This is the lower front beam of a gantry that stands across a water channel, and it also carries a narrow instrument shelf. Measured from mid-length and from its underside, it rests on two walls whose inner faces are at −805 and +710 mm. At ±877.5 mm, end members with M12 threads at heights of 22.5 and 67.5 mm meet its back, and posts 45 mm square with one M12 thread stand on its top, 90 mm up. Shelf rungs with one M12 thread meet its front at ±205 and ±620 mm, 22.5 mm up. Guide stations at ±727.5 mm press down with up to 450 N each when a load drops. It is splashed and handled; one is needed a year.

The worst bending is at the left station, 77.5 mm inside the wall: 450 N × 77.5 mm = 35 N m. In a slotted 45 × 90 mm aluminium profile the upper and lower skins alone, about 35 × 2 mm each and 88 mm apart, carry that at 6 MPa. So the joints set the section: its two slots a side match the two threads of each end member.

The length is 1,800 mm, which brings the sawn ends flush with the outer faces of the posts. Bolt heads sit in the slots, and a key reaches them only from the beam's far side. Eight holes of 9 mm therefore cross the 45 mm width for the end members' and rungs' bolts, and two of 8 mm pass through the full height for the posts'. Sawing and a drill jig make everything. The ends stay open to let slot nuts in, and their edges are broken by 0.3 mm for the hands.

The model, in CadQuery:

```python
"""Shelf beam. It lies along z from mid-length; y points up from the section's middle, 45 above the underside, and +x is the back."""

import cadquery as cq

TAP_DRILL = {3: 2.5, 4: 3.3, 5: 4.2, 6: 5, 8: 6.8, 10: 8.5, 12: 10.2}
EDGE_BREAK = 0.3  # on sawn ends that a hand meets
MODULE, PROFILE_R, PROFILE_WALL, PROFILE_WEB = 45, 3, 2, 1.7
HALF = MODULE / 2
SLOT_MOUTH, SLOT_LIP, SLOT_WIDE, SLOT_DEEP = 10.2, 4.5, 20, 14.5
CORE_THREAD, ACCESS_D, NARROW_ACCESS_D = 12, 9, 8
WIDTH = 1800
END_X = WIDTH / 2 - HALF
RUNG_X = (-205, 205, -620, 620)
CORES = (-HALF, HALF)
BEAM_KEYS = [(y, z) for z in (-END_X, END_X) for y in CORES]


def both_sides(half):
    return half + [(-x, y) for x, y in reversed(half)]


def sawn_end():
    """The workplane at the low end of the beam."""
    return cq.Workplane("XY", origin=(0, 0, -WIDTH / 2))


def profile_bar():
    """45 x 90 (two cells along y)."""
    skin, floor, lip = HALF - PROFILE_WALL, HALF - SLOT_DEEP, HALF - SLOT_LIP
    mouth, side = SLOT_MOUTH / 2, SLOT_WIDE / 2
    void, end = skin - side - PROFILE_WEB, CORES[-1]
    waist = HALF - side - PROFILE_WEB

    bar = sawn_end().rect(MODULE, 2 * MODULE).extrude(WIDTH).edges("|Z").fillet(PROFILE_R)

    slot = (
        sawn_end()
        .polyline(both_sides([(floor - PROFILE_WEB, floor), (side, side + PROFILE_WEB), (side, skin), (mouth + PROFILE_WALL, skin),
                              (mouth + PROFILE_WALL, lip), (mouth, lip), (mouth, HALF)]))
        .close()
        .extrude(WIDTH)
    )
    flanks = [(y, turn) for y in CORES for turn in (90, 270)]
    for y, turn in [(end, 0), (-end, 180), *flanks]:
        bar = bar.cut(slot.rotate((0, 0, 0), (0, 0, 1), turn).translate((0, y, 0)))

    core_holes = sawn_end().pushPoints([(0, y) for y in CORES]).circle(TAP_DRILL[CORE_THREAD] / 2).extrude(WIDTH)
    corner_voids = (
        sawn_end()
        .rarray(2 * skin - void, 2 * (skin + end) - void, 2, 2)
        .rect(void, void)
        .extrude(WIDTH)
        .edges("|Z")
        .fillet(PROFILE_R - PROFILE_WALL)
    )
    middle_void = (
        sawn_end()
        .polyline(both_sides([(floor - PROFILE_WEB, -SLOT_DEEP), (side, -waist), (skin, -waist), (skin, waist), (side, waist),
                              (floor - PROFILE_WEB, SLOT_DEEP)]))
        .close()
        .extrude(WIDTH)
    )
    return bar.cut(core_holes).cut(corner_voids).cut(middle_void)


across = (
    cq.Workplane("YZ", origin=(-HALF, 0, 0))
    .pushPoints(BEAM_KEYS + [(-HALF, z) for z in RUNG_X])
    .circle(ACCESS_D / 2)
    .extrude(MODULE)
)
down = (
    cq.Workplane("XZ", origin=(0, MODULE, 0))
    .pushPoints([(0, -END_X), (0, END_X)])
    .circle(NARROW_ACCESS_D / 2)
    .extrude(2 * MODULE)
)

# Both sawn ends are open, so all their edges are broken.
result = profile_bar().faces("<Z or >Z").edges().chamfer(EDGE_BREAK).cut(across).cut(down)
```
